Please design the lower half of a drone's satellite antenna housing. It sits on a thin mast and carries the receiver under a plastic dome.

Heights are from the mast's top end, which is 14 mm outside and 11 mm in bore; the joint is bonded. The receiver is a disc 36 mm in diameter and 4 mm thick with its antenna on top, and weighs 22 g. Its underside lies at 25 mm. Its cable drops from the centre into the mast, and the plug on it needs an 8.6 mm hole.

The dome's brim is 56 mm across and rests at 29 mm. A skirt under it, 42.7 mm in diameter, reaches 3 mm down. Nothing may cover the antenna's view upward. The head shakes at 70 to 83 Hz and works from −10 to 60 °C. Quantity: 120 a year.

From a 14 mm mast to a 56 mm brim the natural form is a cone, and with 120 a year it is turned from 6061 bar. No metal rises above the receiver's disc, so the sky stays clear.

A spigot 10.9 mm in diameter and 10 mm long bonds into the mast, and a 12.6 mm foot lands on its end. The spigot also holds the piece while the inside is bored, after the cone has been cut.

At the top a 43 mm recess, 4 mm deep, takes the dome's skirt with 0.15 mm all round. Its floor is the shelf for the 36 mm receiver. Inside the shelf a 30 mm hollow leaves room for the cable to bend, then tapers to the 8.6 mm hole. The taper runs nearly parallel to the outside and leaves about 2.6 mm of wall, which keeps the piece near 34 g at the top of a slender mast.

The model, in FreeCAD:

```python
"""Antenna base."""

import math
import FreeCAD as App
import Part
from FreeCAD import Vector

MAST_BORE_R = 5.5
ANTENNA_R = 28
ANTENNA_H = 29
DOME_R = 21.5
RECEIVER_SHELF = 25
ANTENNA_BORE_R = 4.3  # passes the receiver's plug


def half(points):
    """The half section (radius, height) of a round piece.

    A third number rounds that corner; a negative one chamfers it."""
    corners = []
    for before, (x, z, *size), after in zip(points[-1:] + points[:-1], points, points[1:] + points[:1]):
        here = Vector(x, 0, z)
        back, on = ((Vector(p[0], 0, p[1]) - here).normalize() for p in (before, after))
        if not size:
            corners.append([here])
        elif size[0] < 0:
            corners.append([here - back * size[0], here - on * size[0]])
        else:
            angle = back.getAngle(on) / 2
            leg, rise = size[0] / math.tan(angle), size[0] / math.sin(angle) - size[0]
            corners.append([here + back * leg, here + (back + on).normalize() * rise, here + on * leg])
    edges = []
    for corner, following in zip(corners, corners[1:] + corners[:1]):
        if len(corner) > 1:
            curve = Part.LineSegment if len(corner) == 2 else Part.Arc
            edges.append(curve(*corner).toShape())
        edges.append(Part.LineSegment(corner[-1], following[0]).toShape())
    return Part.Face(Part.Wire(edges))


ANTENNA_BASE = [(ANTENNA_BORE_R, -10), (MAST_BORE_R - 0.05, -10, -0.4), (MAST_BORE_R - 0.05, 0), (6.3, 0), (6.3, 7, 2), (ANTENNA_R, ANTENNA_H - 1.5), (ANTENNA_R, ANTENNA_H),
                (DOME_R, ANTENNA_H, -0.4), (DOME_R, RECEIVER_SHELF), (15, RECEIVER_SHELF), (15, 19), (ANTENNA_BORE_R, 8.5)]

base = half(ANTENNA_BASE).revolve(Vector(0, 0, 0), Vector(0, 0, 1), 360)

result = base
Part.show(result)
```
